Two of these in each pipette, so 10,000 a year, carry the bar that strips the used tips. Each is fixed in a plastic boss on that bar, in a 2.42 mm hole 5.4 mm deep; the hole's floor is height 0. The rod then passes a 2.74 mm hole in a plate between 10.9 and 12.9. A return spring, 4 mm outside and 3.2 mm inside, stands on this plate and must push the rod up from height 41.9. A guide eye of 4.45 mm surrounds the rod from 38.4 to 42.8. A plastic pin 3 mm across comes down on the rod's top at height 44 and drives it 4 mm with up to 42 N. The spring gives about 3.5 N at most. It all goes through steam at 121 °C.

A slim pin with a head that both holds the spring and takes the push is a natural cold-headed part. Stainless steel 304 heads well and bears the steam.

The shank is 2.5 mm across. It runs with 0.12 mm of play all round in the plate and leaves 0.35 mm inside the spring. At 42 N its stress is 42 / 4.9 = 8.6 MPa, so the holes set the diameter, not the load. Its lower end is chamfered. After heading it is knurled there and set hot in the undersized hole, so that the plastic locks it.

The head is 4.2 mm across and 2.1 mm high. It covers the spring's end coil, slides in the 4.45 mm eye and is wider than the 3 mm pin. At the bottom of the stroke it spans 37.9 to 40, still mostly inside the eye's lower end. Radii of 0.2 and 0.4 mm ease the upset and the sliding edge.

CAD program (CadQuery, mm):

```python
"""Ejector rod."""

import cadquery as cq

ROD_D = 2.5
ROD_HEAD_D = 4.2
ROD_HEAD_H = 2.1
ROD_L = 44

r, neck = ROD_D / 2, ROD_L - ROD_HEAD_H

# its knurled end is set hot into the ejector
rod = (
    cq.Workplane("XZ")
    .moveTo(0, 0)
    .lineTo(r - 0.2, 0)
    .lineTo(r, 0.4)
    .lineTo(r, neck - 0.2)
    .tangentArcPoint((0.2, 0.2))
    .lineTo(ROD_HEAD_D / 2 - 0.2, neck)
    .tangentArcPoint((0.2, 0.2))
    .lineTo(ROD_HEAD_D / 2, ROD_L - 0.4)
    .tangentArcPoint((-0.4, 0.4))
    .lineTo(0, ROD_L)
    .close()
    .revolve(360, (0, 0, 0), (0, 1, 0))
)

result = rod
```
